An outrigger float's forward foot lies well abaft the beam that has to carry it, and one member must bridge the gap. From the centre of the foot's welding plate, the beam's axis is 1,560 mm forward, 150 mm outboard and 1,031 mm up. The beam is a 101.6 mm tube that runs straight outboard and falls 14° on the way. Two cheeks welded square across it, 76.4 mm apart, point back and down at 21°, with M12 bolts at 110 and 330 mm from its axis. The member must stand upright on the plate. Waves load the foot with 2.4 kN up or down. Salt water gets everywhere and mustn't stay inside; two are needed a year.

An upright foot and a 21° approach leave 69° to turn. One bend in a round tube does it without a welded corner: 210 mm straight up, a bend of 320 mm radius, then 1,407 mm to within 1 mm of the beam.

The tube is 76.2 x 4.76 mm 6061-T6, which fits between the cheeks. If the float gave no help, 2.4 kN at 1.26 m from the outer bolt would make 3.0 kN m, or 168 MPa, against about 240 for unwelded metal. Bolts rather than a weld keep that strength at this end. Their holes run sideways through the tube, near the neutral axis for the vertical load.

The holes are 22.5 mm, to take sleeves that stop the bolts from crushing the tube. A 6 mm weep hole, 14 mm above the foot, alone drains it only down to the hole's lower edge: 11 mm of salt water, some 38 ml, would stay inside, and it mustn't. So after welding, with the foot level, the bottom is filled with epoxy through the hole, 11 mm deep, up to that edge, and the water runs out over it. The foot's weld may see about 100 MPa and needs a load test. One pull won't prove it, as waves reverse the load: over hundreds of millions of reversals even unwelded 6061-T6 stands only about 97 MPa, and a weld far less. So 2.4 kN, with its 168 MPa at the bolt, is safe only as a rare peak. In every wave it would swing the weld by 200 MPa. Such a weld stands a swing of some 25 MPa two million times, and its life falls with the cube of the swing: 2,000,000 / 8³ is about 4,000 waves, a few hours at sea. As drawn, the strut can't bear that. How often each load comes must first be measured, with strain gauges on the strut in trials near the coast. The test must then push and pull with those loads, peaks included, as many times as a voyage brings them, with a search for cracks at the weld and the bolt holes after it. If it cracks, the tube needs a thicker wall and a weld to match: 12.7 mm nearly halves the stress, and must pass the same test.

The model, in CadQuery:

```python
"""Float strut.

It is drawn from the centre of its foot: x runs up the leg, y toward the beam and z outboard.
The places it is worked out from are in boat coordinates: x forward, y to port (outboard here), z up.
"""

import math
import cadquery as cq

PEDESTAL_TOP = 1330
PEDESTAL_HALF = 130
PEDESTAL_LEAN = 15
WEEP_D = 6
BEAM_D = 101.6
BEAM_WALL = 4.76
STRUT_SLEEVE = (22.225, 22.5)
ARCH_X, ARCH_Y, ARCH_Z, ARCH_RISE = 6940, -680, 1270, 25
ARCH_ROOT, ARCH_R, ARCH_SHOULDER, ARCH_KNEE_R = 750, 2350, 600, 450
SPAR_X, SPAR_Z, SPAR_ROOT, SPAR_R, SPAR_ARC, SPAR_TIP = 11500, 1170, 450, 3800, 29, 880
ROOT_T = 19.05
STRUT_D, STRUT_SLOPE, STRUT_R, CHEEK_BOLTS = 76.2, 21, 320, (110, 330)
WEEP_EDGE = 14  # the strut is open at the top, and its weep hole is this far above its foot; after welding, epoxy fills it up to the hole's lower edge
FLOAT_LEG = 1500
FLOAT_DECK = 160
FOOT_T = 9.53
CHOCK_OUT = 5


def sin(angle):
    return math.sin(math.radians(angle))


def cos(angle):
    return math.cos(math.radians(angle))


def tan(angle):
    return math.tan(math.radians(angle))


def tube_path(moves):
    """A bender's path in the XY plane: a number feeds along x, (angle, radius) bends toward y."""
    path = cq.Workplane("XY")
    x, y, heading = 0, 0, 0
    for move in moves:
        if isinstance(move, tuple):
            angle, radius = move
            cx, cy = x - radius * sin(heading), y + radius * cos(heading)
            middle = heading + angle / 2
            heading += angle
            x, y = cx + radius * sin(heading), cy - radius * cos(heading)
            path = path.threePointArc((cx + radius * sin(middle), cy - radius * cos(middle)), (x, y))
        else:
            x, y = x + move * cos(heading), y + move * sin(heading)
            path = path.lineTo(x, y)
    return path


def path_end(moves):
    """The place at the end of a path."""
    return tube_path(moves).ctx.pendingEdges[-1].endPoint()


def bent_tube(diameter, wall, moves):
    return cq.Workplane("YZ").circle(diameter / 2).circle(diameter / 2 - wall).sweep(tube_path(moves))


FOOT_Z = -CHOCK_OUT - FOOT_T
ARCH = cq.Plane(origin=(ARCH_X, ARCH_Y, ARCH_Z), xDir=(0, cos(ARCH_RISE), sin(ARCH_RISE)), normal=(-1, 0, 0))
ARCH_BENDS = (ARCH_ROOT, (2 * ARCH_RISE, ARCH_R), ARCH_SHOULDER, (90 - ARCH_RISE, ARCH_KNEE_R))
ARCH_KNEE = ARCH.toWorldCoords(path_end(ARCH_BENDS))
LEG_FOOT_Z = FLOAT_DECK - FOOT_Z
FLOAT = cq.Vector(ARCH_X + FLOAT_LEG, ARCH_KNEE.y, 0)
ROOT_WAY = cq.Vector(0, cos(PEDESTAL_LEAN), sin(PEDESTAL_LEAN))
ROOT = cq.Vector(SPAR_X, PEDESTAL_HALF + (PEDESTAL_TOP - SPAR_Z) * tan(PEDESTAL_LEAN), SPAR_Z)
SPAR = cq.Plane(origin=ROOT + ROOT_WAY * ROOT_T, xDir=ROOT_WAY, normal=(-1, 0, 0))
SPAR_MOVES = (SPAR_ROOT, (SPAR_ARC, SPAR_R), SPAR_TIP)
SPAR_END, SPAR_FALL = SPAR.toWorldCoords(path_end(SPAR_MOVES)), SPAR_ARC - PEDESTAL_LEAN
SPAR_WAY = cq.Vector(0, cos(SPAR_FALL), -sin(SPAR_FALL))
STRUT_FOOT = FLOAT + cq.Vector(FLOAT_LEG, 0, LEG_FOOT_Z)
STRUT_SKEW = math.degrees(math.asin(tan(STRUT_SLOPE) * tan(SPAR_FALL)))  # so that the strut meets the spar squarely
STRUT_REACH = (SPAR_X - STRUT_FOOT.x) / cos(STRUT_SKEW)
STRUT_HEAD = SPAR_END - SPAR_WAY * ((SPAR_END.y - STRUT_FOOT.y - STRUT_REACH * sin(STRUT_SKEW)) / cos(SPAR_FALL))
STRUT_RUN = (STRUT_REACH - STRUT_R * (1 - sin(STRUT_SLOPE))) / cos(STRUT_SLOPE)
STRUT_LEG = STRUT_HEAD.z - LEG_FOOT_Z - STRUT_R * cos(STRUT_SLOPE) - STRUT_RUN * sin(STRUT_SLOPE)
STRUT_MOVES = (STRUT_LEG, (90 - STRUT_SLOPE, STRUT_R), STRUT_RUN - BEAM_D / 2 - 1)

# The cheeks in the strut's own frame: x back down the strut from the spar's centre, z along the spar
CHEEKS = cq.Plane(
    origin=(STRUT_HEAD.z - LEG_FOOT_Z, STRUT_REACH, 0),
    xDir=(-sin(STRUT_SLOPE), -cos(STRUT_SLOPE), 0),
    normal=(-sin(SPAR_FALL), sin(STRUT_SKEW) * cos(SPAR_FALL), cos(STRUT_SKEW) * cos(SPAR_FALL)),
)

blank = bent_tube(STRUT_D, BEAM_WALL, STRUT_MOVES)
sleeve_bores = (
    cq.Workplane(CHEEKS)
    .pushPoints([(x, 0) for x in CHEEK_BOLTS])
    .circle(STRUT_SLEEVE[1] / 2)
    .extrude(STRUT_D, both=True)
)
weep_bore = cq.Workplane("XY").center(WEEP_EDGE, 0).circle(WEEP_D / 2).extrude(STRUT_D)

result = blank.cut(sleeve_bores).cut(weep_bore)
```
